A hexacopter carries its battery on a tray hung below the hub, and its camera hangs from the same tray. The tray's centre is the datum, with y along the pack.

- Four columns come down to it, 6 mm across, with M3 threads in their ends, at 70 (x) × 98 mm.
- The pack is 58 mm wide, 150 mm long and 66 mm high, and weighs 1.24 kg. It slides in along y, lies on a rubber pad 50 × 100 mm, and is held by two fabric straps, 20 mm wide and 50 mm apart.
- Camera plates of up to 1.5 kg are screwed on from below with four M3 screws at 70 (x) × 82 mm. Staff can't reach above the tray to hold a nut.
- Hard landings reach 10 g.
- 300 a year, in dry and dusty use, at low cost.

The pack and camera together weigh 2.74 kg, or about 270 N in a 10 g landing. What keeps the tray thin is where that load enters: the camera's screws lie only 8 mm from the columns, so its 147 N adds only 147 / 2 × 8 / 30 = 20 MPa, and the pack spreads its own 122 N over the pad, for about 122 × 98 / 8 / 30 = 50 MPa. Together that is 70 MPa, where phenolic laminate bears about 100 MPa in bending.

So a flat plate of 1.5 mm phenolic laminate is enough, routed from sheet without tooling. At 80 × 110 mm it reaches just past the columns and lets the longer pack overhang at both ends. Corners are rounded to 3 mm.

Four slots, 23.5 × 2.5 mm, stand right beside the pack, 60.5 mm apart between centres. Each strap runs under the plate and straight up the pack's sides, so it can't slip sideways.

The camera holes are 4.2 mm, for pressed-in M3 nuts that hold themselves while the screw is turned from below. A flat camera plate can't lie right against the tray: the straps and the column screws' heads stand up to 1.7 mm below it. So each camera screw goes through a 2 mm aluminium spacer between the two plates, which leaves 0.3 mm to spare, and the screw is 2 mm longer for it. The spacers are bought, 7 mm across to stay clear of the column screws' heads, and four come with each tray. The column holes are 3.2 mm, for M3 screws.

The part in build123d (millimetres):

```python
"""Battery plate."""

from build123d import *

M3_CLEAR = 3.2
PLATE_ROUND = 3
COLUMN_GRID = (70, 98)
BATTERY_PLATE, BATTERY_PLATE_T = (80, 110), 1.5
PAYLOAD_GRID = (70, 82)  # four M3 for a gimbal or camera plate, beside the pack and next to the columns; 2 mm spacers keep it off the straps
PRESS_NUT_SHANK = (4.2, 1.4)
BATTERY = (58, 150, 66)
STRAP_W = 20
STRAP_PITCH = 50
STRAP_SLOT_W = 2.5
CUT = Mode.SUBTRACT

with BuildPart() as plate:
    with BuildSketch():
        RectangleRounded(*BATTERY_PLATE, PLATE_ROUND)
        with GridLocations(*COLUMN_GRID, 2, 2):
            Circle(M3_CLEAR / 2, mode=CUT)
        with GridLocations(BATTERY[0] + STRAP_SLOT_W, STRAP_PITCH, 2, 2):
            SlotCenterToCenter(STRAP_W + 1, STRAP_SLOT_W, rotation=90, mode=CUT)
        with GridLocations(*PAYLOAD_GRID, 2, 2):
            Circle(PRESS_NUT_SHANK[0] / 2, mode=CUT)
    extrude(amount=BATTERY_PLATE_T)

result = plate.part
```
